- End fitting of a tail boom. It lets the boom be screwed into a socket under the wing and taken out for transport.
- Boom: carbon tube, 20 outside, 18 inside.
- Socket: bore 20.2. Two M4 x 10 screws enter from below, square to the axis, 8 and 24 behind the fitting's front face (the datum). Their heads seat 15.5 from the axis.
- The tube's end starts 32 behind the datum.
- A round electrical plug, 9.8 in diameter and 12 long, sits flush in the front end; its leads run back into the tube.
- The socket takes the boom's bending. The screws hold 0.5 kg of boom and tail against sliding and turning, at shocks of 7 g.
- Taken apart often, outdoors.
- 300 needed yearly.

Threads cut in a 1 mm carbon wall would not last, so the screws need metal. The shock load is only 0.5 x 7 x 9.8 = 34 N, and 6061 is ample. The part is round, so it is turned from bar, then drilled and tapped across.

The front is 20 in diameter and 31.9 long, flush with the tube, so both slide in the same bore. A 17.8 spigot goes 22 into the tube and leaves 0.1 for adhesive, all round and at the shoulder.

The 10 mm bore holds the plug and leaves a 5 mm wall, in which wire inserts M4 x 4 sit 0.5 below the surface. A 10 mm screw seated at 15.5 ends 5.5 from the axis, level with its insert. It grips 4 mm of thread and stops 0.6 short of the plug. Behind the threads the spigot is opened to 14, which saves mass and gives the leads room. Both ends have 0.5 chamfers.

Bare aluminium corrodes against carbon in the wet, and that would lift the bond: the fitting is anodised after tapping, and adhesive covers its shoulder as well as the spigot. Glass beads of 0.04 to 0.07 in the adhesive see to it that metal and tube don't touch. Threads cut in 6061 also wear when the screws are undone often, so each hole is tapped for a stainless wire insert, whose outside thread is 4.9. The inserts go in after anodising, and their tangs are broken off and taken out before the plug is bonded in. They are bought, and the model shows only their holes.

CAD program (CadQuery, mm):

```python
"""Boom insert. z runs aft from the front face, the datum; -x, the screws' side, is down in the aircraft. Anodised after tapping."""

import cadquery as cq

BOOM_D = 20
BOOM_BORE = 18
INSERT_LONG = 32
INSERT_SPIGOT = 22
INSERT_BORE = 10
SPIGOT_BORE = 14
INSERT_SCREWS = (8, 24)
WIRE_THREAD = 4.9  # outside thread of a wire insert M4 x 4; drilled 4.2
GLUE = 0.1  # keeps the tube off the spigot and the shoulder
EDGE = 0.5

fitting = (
    cq.Workplane("XY")
    .circle(BOOM_D / 2)
    .extrude(INSERT_LONG - GLUE)
    .faces("<Z")
    .edges()
    .chamfer(EDGE)
    .faces(">Z")
    .workplane()
    .circle(BOOM_BORE / 2 - GLUE)
    .extrude(INSERT_SPIGOT + GLUE)
    .faces(">Z")
    .edges()
    .chamfer(EDGE)
    .faces(">Z")
    .workplane()
    .cboreHole(INSERT_BORE, SPIGOT_BORE, INSERT_SPIGOT)
)

# screw holes, through the -x wall only
screws = (
    cq.Workplane("YZ")
    .pushPoints([(0, z) for z in INSERT_SCREWS])
    .circle(WIRE_THREAD / 2)
    .extrude(-BOOM_D)
)

result = fitting.cut(screws)
```
